Close the back of a robot's control box and carry its connections. Sizes in mm: x rearwards, y across, z from the bench.

- Side walls 362 apart, with M4 screws coming inwards at x 349, z 690 and 819.
- Deck top z 640; underside of the hood's top z 873.5. The hood's lip ends at x 358.5, with M4 nuts at z 863, y -140, 0 and 140.
- Fan, 80 mm, holes 71.5 apart, at (y 70, z 795). Its air needs a way out again.
- Mains inlet, 27 x 46 body, at (138, 765), M3 ears 40 apart.
- Sockets: 16 mm at (-15, 738), 20 mm at (15, 738).
- Air filter, 0.32 kg, at (-136, 765): two M4 30 apart, an 11 mm outlet 18 above.
- No finger may reach the fan; an earth connection is required.
- It must slide in between the walls without jamming.
- 200 a year.

I bend a shallow channel from 1.5 mm DC01: a flat back with a 22 mm flange forward on each side. The flanges carry clinch nuts, so the walls' screws draw them outwards. All openings are cut by laser in the same run.

Over the flanges it is 361.4 mm wide, 0.3 mm less on each side than the opening. That takes the powder coat and the tolerance of two bends, and the screws close the gap. Top and bottom edges have 0.5 mm of room.

Air enters through nine slots 4.5 mm wide in front of the fan, too narrow for a finger. Their open area is about 2500 mm². Twenty more slots beside them let it out through some 4000 mm², so the outlet doesn't throttle the fan. The earth stud stands low, at y 85 and z 680, away from the mains inlet.

The part in build123d (millimetres):

```python
"""Rear panel."""

import math
from typing import NamedTuple
from build123d import *

UP = (0, 0, 1)
DOWN = (0, 0, -1)
FORE = (-1, 0, 0)
AFT = (1, 0, 0)
BOTH = (1, -1)
HANGING = (Align.CENTER, Align.CENTER, Align.MAX)
PITCH = {2: 0.4, 2.5: 0.45, 3: 0.5, 4: 0.7, 5: 0.8, 6: 1, 8: 1.25, 16: 1.5, 20: 1.5, 25: 1.5}
CLEARANCE = {2: 2.4, 2.5: 2.9, 3: 3.4, 4: 4.5, 5: 5.5, 6: 6.6, 8: 9, 10: 11}
COUNTERBORE = {3: 6, 4: 8, 5: 9.5, 6: 11, 8: 14, 10: 18}
CLINCH = {4: (5.4, 7.9, 2), 5: (6.4, 8.7, 2)}  # shank, body, height
LEAD_IN = 0.3
POINT = 0.3  # of a 118 degree drill, in diameters
HALF = 193
HEIGHT = 875
DECK_Z, DECK_T = 620, 20
DECK_TOP = DECK_Z + DECK_T
SHEET = 1.5
BEND_R = 1.5
SIDE_T, REAR_X, REAR_FLANGE = 12, 360, 22
INSIDE = HALF - SIDE_T
REAR_PLAY = 0.3  # a side, between the rear panel's flanges and the side plates
REAR_HALF = INSIDE - REAR_PLAY
SIDE_SCREW_X, SIDE_SCREW_Z = 349, (690, 819)
FAN_Y = 70
FAN_Z = 795
FAN_T = 25
FAN_PITCH = 71.5
INLET, GUARD, NETWORK = (138, 765), (-15, 738), (15, 738)  # y and z on the rear panel
AIR_Y = -136
AIR_Z = 765


def outline(corners):
    """A face through corners (x, y) or (x, y, radius)."""
    points, runs = [Vector(c[0], c[1]) for c in corners], []
    for k, corner in enumerate(corners):
        here = points[k]
        back, on = (points[k - 1] - here).normalized(), (points[(k + 1) % len(points)] - here).normalized()
        radius, half = corner[2] if len(corner) > 2 else 0, math.radians(back.get_angle(on)) / 2
        reach = radius / math.tan(half)
        runs.append((here + back * reach, here + (back + on).normalized() * (radius / math.sin(half) - radius), here + on * reach) if radius else (here,))
    edges = []
    for before, run in zip(runs[-1:] + runs, runs):
        if (run[0] - before[-1]).length > 1e-6:
            edges.append(Edge.make_line(before[-1], run[0]))
        if len(run) == 3:
            edges.append(Edge.make_three_point_arc(*run))
    return Face(Wire(edges))


def shifted(points, by, closed=False):
    """The polyline moved to its left."""
    points, out = [Vector(p[0], p[1]) for p in points], []
    for k, here in enumerate(points):
        ways = [(here - points[k - 1]).normalized()] if k or closed else []
        ways += [(points[(k + 1) % len(points)] - here).normalized()] if k < len(points) - 1 or closed else []
        middle = (ways[0] + ways[-1]).normalized()
        moved = here + Vector(-middle.Y, middle.X) * (by / middle.dot(ways[0]))
        out.append((moved.X, moved.Y))
    return out


def folded(line, t, radius):
    """The section of a bent sheet that lies to the left of line; a corner may give its own inside radius."""
    one, other = [p[:2] for p in line], shifted(line, t)
    for k in range(1, len(line) - 1):
        r = line[k][2] if len(line[k]) > 2 else radius
        a, b, c = (Vector(*p[:2]) for p in line[k - 1:k + 2])
        left = (b - a).cross(c - b).Z > 0
        one[k], other[k] = (*one[k], r + t * left), (*other[k], r + t * (not left))
    return outline(one + other[::-1])


def prism(face, plane, length, start=0, mode=Mode.ADD):
    """Extrudes a face, laid on plane, from start along the plane's normal."""
    extrude(plane.offset(start) * face, amount=length, dir=plane.z_dir, mode=mode)


def facing(at, way):
    return Location(Plane(origin=at, z_dir=way))


def corners_of(x, y, z):
    return [(i * x, j * y, z) for i in BOTH for j in BOTH]


class Holes(NamedTuple):
    """Like holes. way points out of the metal; sunk is the depth of a counterbore; a flat hole is drilled and tapped close to its floor."""
    kind: str
    d: float
    points: list
    way: tuple
    depth: float
    through: bool = True
    sunk: float = 0
    head: float = 0
    flat: bool = False

    @property
    def pilot(self):
        """Diameter and depth of the drill that goes before the tap or reamer."""
        if self.kind == "tap":
            return 6.8 if self.d == 8 else round(self.d - PITCH[self.d], 2), self.depth + (1.6 if self.flat else 3) * PITCH[self.d] * (not self.through)
        return round(round(self.d, 1) - 0.15, 2), self.depth + 1 * (not self.through)

    def seats(self, *frames):
        """Where the screw's head bears, or the pin's middle lies, on each copy of the piece."""
        return [frame * facing(Vector(p) - Vector(self.way) * self.sunk, self.way) for frame in frames or [Pos()] for p in self.points]


def tapped(m, points, way, depth, through=False, flat=False):
    return Holes("tap", m, points, way, depth, through, flat=flat)


def cleared(m, points, way, depth, sunk=0):
    return Holes("drill", CLEARANCE[m], points, way, depth, True, sunk, COUNTERBORE[m] if sunk else 0)


def drilled(d, points, way, depth, through=True):
    return Holes("drill", d, points, way, depth, through)


def drill(*tables):
    for h in tables:
        with Locations(*[facing(p, h.way) for p in h.points]):
            Cylinder(h.d / 2, h.depth, align=HANGING, mode=Mode.SUBTRACT)
            if h.sunk:
                Cylinder(h.head / 2, h.sunk, align=HANGING, mode=Mode.SUBTRACT)
            if h.kind != "drill" and not h.through:
                d, depth = h.pilot
                add(Solid.revolve(Plane.XZ * outline([(0, 0), (d / 2, 0), (d / 2, -depth), (0, -depth - POINT * d * (not h.flat))]), 360, Axis.Z), mode=Mode.SUBTRACT)
            if h.kind == "ream":
                Cone(h.d / 2, h.d / 2 + LEAD_IN, LEAD_IN, align=HANGING, mode=Mode.SUBTRACT)


LIP_NUTS = drilled(CLINCH[4][0], [(REAR_X - 2 * SHEET, y, HEIGHT - 12) for y in (-140, 0, 140)], FORE, SHEET)


def rear_holes(m, centre, offsets):
    return cleared(m, [(REAR_X, centre[0] + y, centre[1] + z) for y, z in offsets], AFT, SHEET)


FAN_EYES = cleared(4, corners_of(FAN_PITCH / 2, FAN_PITCH / 2, FAN_T), UP, FAN_T)
FAN_SCREWS = rear_holes(4, (FAN_Y, FAN_Z), [p[:2] for p in FAN_EYES.points])
INLET_EARS = cleared(3, [(s * 20, 0, 3) for s in BOTH], UP, 3)
INLET_HOLES = rear_holes(3, INLET, [p[:2] for p in INLET_EARS.points])
AIR_TAPS = tapped(4, [(s * 15, 0, 0) for s in BOTH], DOWN, 8)
AIR_SCREWS = rear_holes(4, (AIR_Y, AIR_Z), [p[:2] for p in AIR_TAPS.points])
LIP_SCREWS = rear_holes(4, (0, 0), [p[1:] for p in LIP_NUTS.points])
FLANGE_NUTS = [drilled(CLINCH[4][0], [(SIDE_SCREW_X, s * (REAR_HALF - SHEET), z) for z in SIDE_SCREW_Z], (0, -s, 0), SHEET) for s in BOTH]
EARTH_STUD = drilled(4, [(REAR_X, 85, 680)], AFT, SHEET)
REAR_PORTS = [drilled(d, [(REAR_X, *at)], AFT, SHEET) for d, at in ((16.2, GUARD), (20.2, NETWORK), (12, (AIR_Y, AIR_Z + 18)))]

with BuildPart() as panel:
    line = [(REAR_X - REAR_FLANGE, -REAR_HALF), (REAR_X, -REAR_HALF), (REAR_X, REAR_HALF), (REAR_X - REAR_FLANGE, REAR_HALF)]
    prism(folded(line, SHEET, BEND_R), Plane.XY, HEIGHT - SHEET - DECK_TOP - 1, DECK_TOP + 0.5)
    with BuildSketch(Plane.YZ.offset(REAR_X)):
        with Locations(INLET):
            RectangleRounded(28.5, 48, 2)  # IEC 60320 C14 inlet module
        for k in range(-4, 5):  # fan grille
            with Locations((FAN_Y, FAN_Z + 8 * k)):
                SlotOverall(round(2 * math.sqrt(38 ** 2 - (8 * k) ** 2)), 4.5)
        with Locations((-50, FAN_Z + 12)):  # air outlet
            with GridLocations(55, 9, 2, 10):
                SlotOverall(46, 4.5)
    extrude(amount=-SHEET, mode=Mode.SUBTRACT)
    drill(FAN_SCREWS, INLET_HOLES, AIR_SCREWS, LIP_SCREWS, EARTH_STUD, *FLANGE_NUTS, *REAR_PORTS)

result = panel.part
```
